Inside each free-running track wheel, two 6001 bearings sit on a 12 mm axle with 12 mm between their facing sides. Something has to keep their inner rings apart when the axle's M6 bolt is tightened, which can press the stack together with up to 9 kN. The inner rings are 17.1 mm across at their faces; beyond that come seals and outer rings, which turn with the wheel. The wheel's own bore between the bearings is 24.9 mm. The bearings are sealed, but some damp must be expected. A robot has ten such wheels, so the yearly need is 300.

Without a spacer the bolt would push the inner rings together and load the balls sideways. A plain turned ring of 6061 is enough.

Its length is 12 mm, to match the gap between the bearings. The bore is 12.1 mm, so it slides over the axle. The outside is 16 mm: that keeps it 0.5 mm inside the edge of the inner rings, clear of the seals that turn. Its end faces, inside their broken edges, keep π/4 × (15.4² − 12.7²) = 60 mm², and 9 kN on that gives 151 MPa, still below what 6061-T6 yields at. All edges are broken by 0.3 mm, so that no burr holds a bearing off its seat.

The part in OpenSCAD (millimetres):

```openscad
// Bearing spacer.

$fn = 96;

AXLE_D = 12;
AXLE_BODY = 16;
SLEEVE_BORE = AXLE_D + 0.1;
WHEEL_BEARING_W = 6;

bore_d = SLEEVE_BORE;
d = AXLE_BODY;
length = 2 * WHEEL_BEARING_W;
edge = 0.3;

// The half section through (r, z), with a chamfer at each corner.
module half_section() {
    translate([bore_d / 2, 0])
        offset(delta = edge, chamfer = false)
            square(0);
}

module ring() {
    r_in = bore_d / 2;
    r_out = d / 2;
    rotate_extrude()
        polygon([
            [r_in + edge, 0],
            [r_out - edge, 0],
            [r_out, edge],
            [r_out, length - edge],
            [r_out - edge, length],
            [r_in + edge, length],
            [r_in, length - edge],
            [r_in, edge]
        ]);
}

ring();
```
